Needed: the drive-end cover of a water-cooled boat motor, 600 a year. It joins the motor to a bell housing and holds one of the rotor's bearings.

Datum: the bell's face, with z forward into the motor.
- Bell: bore 60 mm, flange 120 mm across, four M5 threads on a 110 mm circle, 8 mm deep.
- Motor housing: its end at z 12, bore 68 mm, four M4 threads on an 80 mm circle, 13 mm deep, on the same four radii as the bell's M5 threads. A water jacket round it is 100 mm across.
- Bearing 12 × 28 × 8: z 5 to 13, pressed aft by a spring at the motor's other end.
- A 12 mm shaft passes through.
- The M5 screws go in from the motor's side, past the jacket; the M4 screws from the bell's side, where nothing may stand proud of the face.
- Peak torque 6.2 N m; damp, salty air.

The rotor must line up with the shaft in the bell, so this disc centres on both neighbours: a spigot of 59.96 mm, 3 mm long, in the bell, and one of 67.96 mm, 4 mm long, in the motor. Each has 0.04 mm of play. It is turned from 6061, with the bearing's seat cut in the same chucking as a spigot, and powder-coated on its rim only. All else is masked: a coat of 0.06 to 0.1 mm would add 0.12 to 0.2 mm to a spigot's diameter, more than its play, and would narrow the bearing's seat as much. A chemical conversion coat, about 0.001 mm thick, goes on all over first and guards the masked faces from the salty air.

The bearing sits in a 28 mm bore against a floor with a 20 mm hole. The floor takes the spring's push, and the hole clears the shaft.

The flange is 12 mm thick. The M4 heads sink 4.5 mm into it, which leaves 7.5 mm to clamp and a flat face for the bell. The M5 screws pass 5.5 mm holes on the 110 mm circle, where their 8.5 mm heads clear the jacket by 0.75 mm.

CAD program (CadQuery, mm):

```python
"""Drive shield. z runs forward into the motor; the bell's face, the brief's datum, lies at z 91 here."""

import cadquery as cq

BEARING_D = 28
BELL_BORE = 60
MOTOR_FACE = 91
FLANGE_D = 120
FLANGE_PCD = 110
MOTOR_PCD = 80
SHIELD_T = 12
SHIELD_SINK = 4.5
HOUSING_FROM = MOTOR_FACE + SHIELD_T
STACK_D = 72
MOTOR_BEARING_AT = HOUSING_FROM - 7

start, end = MOTOR_FACE - 3, HOUSING_FROM + 4
edge = 0.5  # lead-in on each outer corner
bell_r = (BELL_BORE - 0.04) / 2
flange_r = FLANGE_D / 2
stack_r = (STACK_D - 4.04) / 2
bore_r = 20 / 2
bearing_r = BEARING_D / 2

outside = [
    (bell_r - edge, start),
    (bell_r, start + edge),
    (bell_r, MOTOR_FACE),
    (flange_r - edge, MOTOR_FACE),
    (flange_r, MOTOR_FACE + edge),
    (flange_r, HOUSING_FROM - edge),
    (flange_r - edge, HOUSING_FROM),
    (stack_r, HOUSING_FROM),
    (stack_r, end - edge),
    (stack_r - edge, end),
]
inside = [
    (bearing_r + edge, end),
    (bearing_r, end - edge),
    (bearing_r, MOTOR_BEARING_AT),
    (bore_r + edge, MOTOR_BEARING_AT),
    (bore_r, MOTOR_BEARING_AT - edge),
    (bore_r, start + edge),
    (bore_r + edge, start),
]

shield = cq.Workplane("XZ").polyline(outside + inside).close().revolve(360, (0, 0), (0, 1))

# flange bolts
shield = (
    shield.copyWorkplane(cq.Workplane("XY", origin=(0, 0, HOUSING_FROM)))
    .polarArray(FLANGE_PCD / 2, 45, 360, 4)
    .hole(5.5)
)

# motor bolts, heads sunk into the motor face
motor_face = cq.Plane(origin=(0, 0, MOTOR_FACE), xDir=(1, 0, 0), normal=(0, 0, -1))
shield = (
    shield.copyWorkplane(cq.Workplane(motor_face))
    .polarArray(MOTOR_PCD / 2, 45, 360, 4)
    .cboreHole(4.5, 8, SHIELD_SINK)
)

result = shield
```
